- Carries the rotor of a 1 kW, 3000 rpm servo motor and drives a pulley or coupling.
- Datum: flange face; plus is outward.
- Output: plain 24 h6 for hubs 50 long, ending at +55.
- Oil seal for a 30 shaft, from +2 to -5.
- Front bearing: bore 30, from -8 to -24; it locates the shaft both ways and goes on from the output end.
- Rotor core: bore 36, from -33 to -83, with a 2 mm plate at each end; pressed on from the rear.
- Rear bearing: bore 20, from -92 to -106.
- Encoder hub: 1:10 taper, 8.0 at its mouth at -112.3, drawn on by one M3 screw; the hub leaves room to -120.8.
- Loads: 9.55 N m, with 980 N radial and 490 N axial at the output end.
- 12,000 a year.

Everything slides on from one end or the other, so the diameters fall both ways from a 41 collar: 30, 29.95 and 24 toward the output; 36, 26, 20, 15 and the taper toward the rear.

C45 is turned from bar, then ground where the seal, bearings, hubs and encoder sit. The highest nominal bending stress is at the 23.8 run-out neck: 980 x 49.5 / 1,320 = 37 MPa, with a 2 mm fillet at the step.

The seal's track is 29.95 h8, so 29.917 at the least. A seal for a 30 shaft asks for h11, 29.87 to 30: a track of 29.8 would be at least 0.07 too small, and the lip would grip it too lightly. The front bearing's bore, 29.99 at the least, still passes the track with 0.04 to spare, without scratching it. That bearing sits between a 38 shoulder and a circlip groove; the groove leaves 0.3 for a shim that takes up end play.

The core's seat is knurled and 0.08 oversize, for a press fit that carries the torque. The tail ends at -120, 0.8 short of the hub's limit, so the hub tightens on the taper. Its M3 thread lies in the rear centre.

The part in build123d (millimetres):

```python
"""Shaft. Its origin lies in the flange face."""

from math import radians, tan
from build123d import *

LEAD_IN = 0.5
FRAME_FRONT, FRAME_LENGTH = -15, 86
FRAME_REAR = FRAME_FRONT - FRAME_LENGTH
COVER_SPIGOT_L = 5
FRONT_BEARING, FRONT_BEARING_AT = (30, 62, 16), -8
FRONT_BEARING_REAR = FRONT_BEARING_AT - FRONT_BEARING[2]
SHAFT_D, SHAFT_END, SHAFT_CHAMFER, SHAFT_STEP, SHAFT_FILLET = 24, 55, 1, 3.5, 2
RELIEF_NECK_D, RELIEF_NECK_TO = 23.8, 8  # the grinding wheel's run-out
CENTRE_D, CENTRE_PILOT = 4.2, (2, 5)  # DIN 332 A2
SEAL_TRACK_D, SEAL_TRACK_FROM = 29.95, -4  # within the seal's h11 for 30, but under the journal's size, so that the bearing passes it untouched
JOURNAL_PRESS = 0.01  # in the bearings' inner rings
CLIP_GROOVE_D, CLIP_GROOVE_W, CLIP_T = 28.6, 1.6, 1.5  # DIN 471 for 30 mm
CLIP_SHIM = (30.1, 42, 0.3)  # chosen from 0.2 to 0.6 to leave the inner ring no end play
CLIP_FLANK = FRONT_BEARING_AT + CLIP_SHIM[2] + CLIP_T
SHOULDER_D, COLLAR_D, CORE_SEAT, CORE_PRESS, REAR_SHOULDER_D, NECK_D = 38, 41, 36, 0.08, 26, 15
TAPER_D, TAPER, TAPER_SPARE, TAIL_END = 8, 1 / 10, 2, -120  # the encoder's seat, with its diameter at the hub's mouth
TAIL_CENTRE_D = 4.2
TAIL_DRILLED = 9.2
CORE_FRONT, LAMINATION_T, LAMINATIONS = -33, 0.5, 100
CORE_LENGTH = LAMINATION_T * LAMINATIONS
CORE_REAR = CORE_FRONT - CORE_LENGTH
END_PLATE_T = 2
REAR_BEARING = (20, 47, 14)
REAR_BEARING_AT = -92
REAR_BEARING_REAR = REAR_BEARING_AT - REAR_BEARING[2]
COVER_SEAT = 5
ANCHOR_BOSS_H = 2.5
BACK_FACE = COVER_SEAT + COVER_SPIGOT_L
ENCODER_SEAT = BACK_FACE + ANCHOR_BOSS_H
M3 = 3
SPRING_T = 0.4
CARRIER_AT = FRAME_REAR - ENCODER_SEAT - SPRING_T
SPINDLE_FLANGE = (23, 1.1)
HUB_AT = CARRIER_AT + SPINDLE_FLANGE[1] + LEAD_IN


def lean(height, angle):
    return height * tan(radians(angle))


def outline(corners, plane=Plane.XY):
    """A closed sketch through corners (u, v) or (u, v, fillet radius)."""
    with BuildSketch(plane) as shape:
        Polygon(*[corner[:2] for corner in corners], align=None)
        for radius in sorted({corner[2] for corner in corners if len(corner) == 3}):
            spots = [Vector(corner[:2]) for corner in corners if corner[2:] == (radius,)]
            fillet([v for v in shape.vertices() if any((Vector(v) - spot).length < 1e-4 for spot in spots)], radius)
    return shape.sketch


def half_section(corners):
    """The section of a round feature, as corners (radius, z), to be revolved about Z."""
    return outline(corners, Plane.XZ)


COLLAR_REAR = CORE_FRONT + END_PLATE_T
SEAT_REAR = CORE_REAR - END_PLATE_T - 3
NECK_END = HUB_AT + TAPER_SPARE
FRONT_JOURNAL, REAR_JOURNAL = FRONT_BEARING[0] + JOURNAL_PRESS, REAR_BEARING[0] + JOURNAL_PRESS


def taper_radius(station):
    return (TAPER_D + TAPER * (station - HUB_AT)) / 2


end, neck, track, front, seat, rear = (d / 2 for d in (SHAFT_D, RELIEF_NECK_D, SEAL_TRACK_D, FRONT_JOURNAL, CORE_SEAT + CORE_PRESS, REAR_JOURNAL))
pilot, groove, c = CENTRE_PILOT[0] / 2, CLIP_GROOVE_D / 2, LEAD_IN
with BuildPart() as shaft:
    revolve(half_section([
        (0, SHAFT_END - CENTRE_PILOT[1]), (pilot, SHAFT_END - CENTRE_PILOT[1]), (pilot, SHAFT_END - lean(CENTRE_D / 2 - pilot, 60)), (CENTRE_D / 2, SHAFT_END),
        (end - SHAFT_CHAMFER, SHAFT_END), (end, SHAFT_END - SHAFT_CHAMFER), (end, RELIEF_NECK_TO), (neck, RELIEF_NECK_TO - c), (neck, SHAFT_STEP, SHAFT_FILLET),
        (track - c, SHAFT_STEP), (track, SHAFT_STEP - 2 * c), (track, SEAL_TRACK_FROM), (front, SEAL_TRACK_FROM - c),
        (front, CLIP_FLANK), (groove, CLIP_FLANK), (groove, CLIP_FLANK - CLIP_GROOVE_W), (front, CLIP_FLANK - CLIP_GROOVE_W),
        (front, FRONT_BEARING_REAR), (SHOULDER_D / 2, FRONT_BEARING_REAR), (COLLAR_D / 2, FRONT_BEARING_REAR - 1.5), (COLLAR_D / 2, COLLAR_REAR),
        (seat, COLLAR_REAR), (seat, SEAT_REAR + 2), (seat - 1, SEAT_REAR), (REAR_SHOULDER_D / 2, SEAT_REAR, 1.5), (REAR_SHOULDER_D / 2, REAR_BEARING_AT),
        (rear, REAR_BEARING_AT), (rear, REAR_BEARING_REAR), (rear - c, REAR_BEARING_REAR - 2 * c), (NECK_D / 2, REAR_BEARING_REAR - 2 * c), (NECK_D / 2, NECK_END),
        (taper_radius(NECK_END), NECK_END), (taper_radius(TAIL_END + c), TAIL_END + c), (taper_radius(TAIL_END) - c, TAIL_END), (TAIL_CENTRE_D / 2, TAIL_END),
        (M3 / 2, TAIL_END + lean((TAIL_CENTRE_D - M3) / 2, 60)), (M3 / 2, TAIL_END + TAIL_DRILLED), (0, TAIL_END + TAIL_DRILLED)]))

result = shaft.part
```
